A printed nylon bowl must be clamped to a vibrating drive, yet nylon creeps under load. This part goes between them and takes the clamping force. Heights count from the drive's seat.

- Seat: flat metal, 161 mm across, with a central M8 thread. The M8x35 screw, on a 15 mm washer, pulls with 14 kN.
- The bowl may be turned to any angle and must then hold against 12 N m of alternating torque at 100 Hz.
- Bowl: six brass M5 inserts at 66 mm radius, 60 degrees apart, with flange faces 6 mm above the seat. M5x14 countersunk screws, heads 11.2 mm across, enter from below and may not touch the seat.
- The bowl's pocket is 151 mm across and ends 7.1 mm above the seat; from 81 mm diameter inward it slopes up, to 14.5 mm at 57 mm diameter.
- Keep mass low. 200 a year.

Aluminium 6061-T6 carries the clamp without creeping and adds little mass. The part is round, so it is turned from a slice of bar; a jig places the six screw holes.

The disc is 150 mm across and 6 mm thick, so it meets all six insert flanges. In the middle it rises to a 14 mm boss, because the 14 kN acts there and would dish a 6 mm plate. Under the washer the pressure is 14,000 / 120 = 117 MPa, well within the alloy's strength.

Grip at any angle has to come from friction. A relief 50 mm across and 0.5 mm deep under the centre moves the contact out to at least 25 mm radius. That gives 14 kN × 0.15 × 25 mm = 52.5 N m, four times the 12 N m needed.

The countersinks open to 12 mm, so the 11.2 mm heads sit 0.4 mm below the face and can't lift the plate off its seat. The central bore is 8.5 mm.

CAD program (build123d, mm):

```python
"""Backing plate."""

from math import cos, radians, sin
from build123d import *

FLIP = Rot(180, 0, 0)
CLEAR = {3: 3.4, 4: 4.5, 5: 5.5, 6: 6.6, 8: 9}      # clearance holes
EDGE = 0.5
BACKING_D = 150
BACKING_T = 6
BACKING_BORE = 8.5
BOSS_D, BOSS_FOOT_D, BOSS_H = 56, 80, 14
BACKING_RELIEF_D, BACKING_RELIEF = 50, 0.5
BACKING_SCREWS = 6
BACKING_SCREW_R = 66
BACKING_SINK_D = 12


def polar(r, angle):
    return r * cos(radians(angle)), r * sin(radians(angle))


BACKING_AT = [polar(BACKING_SCREW_R, 360 * k / BACKING_SCREWS) for k in range(BACKING_SCREWS)]

with BuildPart() as plate:
    with BuildSketch(Plane.XZ) as section:
        bore, relief = BACKING_BORE / 2, BACKING_RELIEF_D / 2
        Polygon((bore, BACKING_RELIEF), (relief, BACKING_RELIEF), (relief, 0), (BACKING_D / 2, 0), (BACKING_D / 2, BACKING_T),
                (BOSS_FOOT_D / 2, BACKING_T), (BOSS_D / 2, BOSS_H), (bore, BOSS_H), align=None)
        chamfer(section.vertices().group_by(Axis.X)[-1], EDGE)
    revolve(axis=Axis.Z)
    with Locations(*[Pos(at) * FLIP for at in BACKING_AT]):
        CounterSinkHole(CLEAR[5] / 2, BACKING_SINK_D / 2, counter_sink_angle=90)

result = plate.part
```
